Each of a drone's four arms is a closed box, and this piece forms its top and sides over a separate floor; 400 are needed a year. Along the arm u runs from the aircraft's centre, with z from the shells' seam: the floor's underside lies on a lower deck at z -16.6 to u 195 and then rises by 6°, its 8 mm flanges standing 38 mm apart outside at u 104 and 13.6 mm at u 336 and riveted to the sides at u 112, z -12.2, while an upper deck ties the tops at u 118, v ±12. A motor mount grips the tip from outside with cheeks 16.5 mm apart at u 324 and 15.2 mm at u 336, and is joined at u 330, z 2; a plug socket stands on top on two pegs 8 mm apart at u 316; the shell above leaves z 10.4 at u 306; and the motor lifts with 24.5 N at u 350, with its leads and cooling air passing inside.

Lift at the end of a long arm asks for depth at the root and little at the tip. One blank of 0.6 mm 5052-H32 is laser-cut and folded to a U that tapers 3° a side, from 39.3 to 15 mm wide. Its top droops 1.5°, from z 13.9 to 7.8, under the shell.

The root sees 24.5 x 246 = 6.0 N m, about 7 MPa in the closed box. At the peg holes the moment is only 0.84 N m, but the section is small, and the stress is again about 7 MPa. Yield is 193 MPa, so the sheet could be thinner for strength; the closed depth is there for stiffness.

Beyond u 195 the sides' lower edges climb to z -1.5 at the tip, so that the bending punch clears them where the U is narrow. Six 2.5 mm rivet holes join floor, deck and mount.

The part in build123d (millimetres):

```python
"""Arm spar. Top and sides of the box. Its origin is the aircraft's centre, in the plane of the shells' seam, and x is u."""

import math
from build123d import *

SEAM = 244  # plane in which the shells meet
WALL = 1.2  # of the shells
PAD_R, PAD_TOP = 25, 27
ARM_FLOOR = 19  # the flat that carries a leg socket
LEAD_U = 316
LEDGE_Z = 18
DECK_T = 1.2
SPAR_T = 0.6
DECK_Z = SEAM - ARM_FLOOR + WALL  # underside
DECK_TOP = DECK_Z + DECK_T
BOND_GAP = 0.1  # filled with adhesive
SPAR_U, SPAR_HALF, SPAR_TOP = (104, 336), 7.5, 7.8  # root and tip; half width and height from the seam at the tip
SPAR_TAPER, SPAR_DROOP, SPAR_RISE = 3, 1.5, 6  # degrees: of the sides, of the top, and of the floor beyond its kink
SPAR_KINK = 195
SPAR_HEM = [(290, -2.5), (SPAR_U[1], -1.5)]  # the sides' lower edges rise, so that the punch clears them at the narrow end
BLIND_HOLE = 2.5
RIVET_RISE = 4.4
ROOT_RIVET_U = 112
TIP_RIVET_U = 330
TOP_RIVETS = [(118, 12), (118, -12)]
PHASE_PEGS = 8
PHASE_PEG_HOLE = 2


def way(degrees):
    return Vector(math.cos(math.radians(degrees)), math.sin(math.radians(degrees)))


def slope(degrees):
    return math.tan(math.radians(degrees))


def spar_half(u):
    return SPAR_HALF + (SPAR_U[1] - u) * slope(SPAR_TAPER)


def spar_top(u):
    return SPAR_TOP + (SPAR_U[1] - u) * slope(SPAR_DROOP)


def spar_floor(u):
    """The underside of the spar's floor, from the seam."""
    return DECK_TOP - SEAM + max(u - SPAR_KINK, 0) * slope(SPAR_RISE)


def on_spar(u, v=0):
    """A place on the spar's top."""
    return Pos(u, v, spar_top(u)) * Rot(0, SPAR_DROOP, 0)


def beside_spar(u, side):
    """The place of a rivet on the spar's side, in the middle of the lap; its z points outward."""
    z = spar_floor(u) + RIVET_RISE
    return Plane((u, side * spar_half(u + (spar_top(u) - z) * slope(SPAR_DROOP)), z), z_dir=way(side * (90 - SPAR_TAPER))).location


ROOT_RIVETS, TIP_RIVETS = ([beside_spar(u, side) for side in (1, -1)] for u in (ROOT_RIVET_U, TIP_RIVET_U))
PHASE_SOCKET_U = LEAD_U - (LEDGE_Z - WALL / 2 - spar_top(LEAD_U)) * slope(SPAR_DROOP)  # the plug leans with the spar's top, into the middle of its grommet
SPAR_SIDE = [(SPAR_U[0], spar_floor(0) + BOND_GAP), (SPAR_KINK, spar_floor(0) + BOND_GAP), *SPAR_HEM]  # its lower edge


def channel(level, start, end, less, legs):
    """A tapered U from u = start to end. Its back follows level(u), and is less narrower a side than the spar; its legs rise if they are positive."""
    run = Vector(end - start, 0, level(end) - level(start))
    back = Plane((start, 0, level(start)), x_dir=run, z_dir=run.cross(Vector(0, legs, 0)))
    with BuildPart() as bent:
        for depth, mode in ((0, Mode.ADD), (SPAR_T, Mode.SUBTRACT)):
            wide, narrow = (spar_half(u) - less - depth for u in (start, end))
            with BuildPart(mode=mode) as block:
                with BuildSketch(back.offset(depth)):
                    Polygon((0, -wide), (run.length, -narrow), (run.length, narrow), (0, wide), align=None)
                extrude(amount=abs(legs))
                fillet(block.faces().sort_by(Axis(back.origin, back.z_dir))[0].edges().sort_by(SortBy.LENGTH)[-2:], 2 * SPAR_T - depth)
    return bent.part


with BuildPart() as spar:
    add(channel(spar_top, SPAR_U[0] - 2, SPAR_U[1] + 2, 0, -2 * ARM_FLOOR))
    with BuildSketch(Plane.XZ):
        Polygon(*SPAR_SIDE, (SPAR_U[1], PAD_TOP), (SPAR_U[0], PAD_TOP), align=None)
    extrude(amount=PAD_R, both=True, mode=Mode.INTERSECT)
    with Locations(*ROOT_RIVETS, *TIP_RIVETS, *[on_spar(u, v) for u, v in TOP_RIVETS]):
        Cylinder(BLIND_HOLE / 2, 4 * SPAR_T, mode=Mode.SUBTRACT)
    with Locations([on_spar(PHASE_SOCKET_U, side * PHASE_PEGS / 2) for side in (1, -1)]):
        Cylinder(PHASE_PEG_HOLE / 2, 4 * SPAR_T, mode=Mode.SUBTRACT)

result = spar.part
```
